A small DC motor hangs, shaft up, under a plastic gearbox. Please design what holds it there and stops it from turning.

Datum: the gearbox's flat underside, on the motor axis. The motor's front face lies against it. The can is 24.2 mm in diameter with two flats 18.3 apart, and 30.8 long; its last 6 mm are 0.5 mm smaller all round. A rear bearing stands out another 1.75 mm. Two terminals, 3.5 long, are 8 mm either side of the axis, parallel to the flats, and need leads. Two pilot holes for 2.9 mm tapping screws are 16 mm either side of the axis, square to the flats. Keep clear of a 12 mm boss, 6 long, 21.6 mm from the axis and 32 degrees off the terminals' line.

Motor lengths vary a little, and it must not rattle: people stand next to this figure. A self-adhesive foam pad, 10 x 3 mm, is available. Stall torque is 13 mN m, heat about 1 W. Yearly need: 8,000.

With so little torque, a plastic pocket that follows the can's flats is enough to stop rotation; no clamp is needed. The part is a deep cup, injection moulded in ABS with 1.6 mm walls.

The pocket is 0.45 mm larger than the can all round at the mouth and narrows by 0.6 degrees. That draft releases it from the core and closes the gap toward the rear, where the smaller end cap still passes.

The pocket is 34.55 mm deep. Behind the rear bearing that leaves 2 mm for the 3 mm foam pad, so the pad is squeezed by 1 mm. It takes up the scatter in length and presses the motor against the gearbox.

Two ears, 3.5 mm thick, stand beside the flats. The wall is only 11.2 mm from the axis there, which leaves room for the screw heads. Two 5 mm holes in the floor let terminals and leads through.

The model, in CadQuery:

```python
"""Motor cup. It holds the can by its flats; a foam pad on its floor presses the motor to the case."""

import math

import cadquery as cq

DRAFT = 1
EAR_D = 6.4
SCREW_HOLE = 3.4
MOTOR_D = 24.2
MOTOR_FLATS = 18.3
MOTOR_L = 30.8
MOTOR_TABS = 3.5
MOTOR_TAB_X = 8
CUP_WALL = 1.6
CUP_EAR = 16
CUP_EAR_T = 3.5
PAD_T = 3
PAD_SQUEEZE = 1


def can(more):
    """The motor's outline, larger all round."""
    r = MOTOR_D / 2 + more
    flat = MOTOR_FLATS / 2 + more
    end = math.sqrt(r**2 - flat**2)
    return (
        cq.Workplane("YX")
        .moveTo(flat, -end)
        .lineTo(flat, end)
        .threePointArc((0, r), (-flat, end))
        .lineTo(-flat, -end)
        .threePointArc((0, -r), (flat, -end))
        .close()
    )


CUP_DEPTH = MOTOR_L + MOTOR_TABS / 2 + PAD_T - PAD_SQUEEZE

ears = (
    cq.Workplane("YX")
    .slot2D(2 * CUP_EAR + EAR_D + 1, EAR_D + 1)
    .extrude(CUP_EAR_T, taper=DRAFT)
)

cup = (
    can(0.45 + CUP_WALL)
    .extrude(CUP_DEPTH + CUP_WALL, taper=0.6)
    .union(ears)
    .cut(can(0.45).extrude(CUP_DEPTH, taper=0.6))
    .faces(">Z")
    .workplane(origin=(0, 0, 0))
    .pushPoints([(0, -CUP_EAR), (0, CUP_EAR)])
    .hole(SCREW_HOLE - 0.2)
    .faces(">Z")
    .workplane(origin=(0, 0, 0))
    .pushPoints([(-MOTOR_TAB_X, 0), (MOTOR_TAB_X, 0)])
    .hole(5)  # terminals and leads
)

result = cup
```
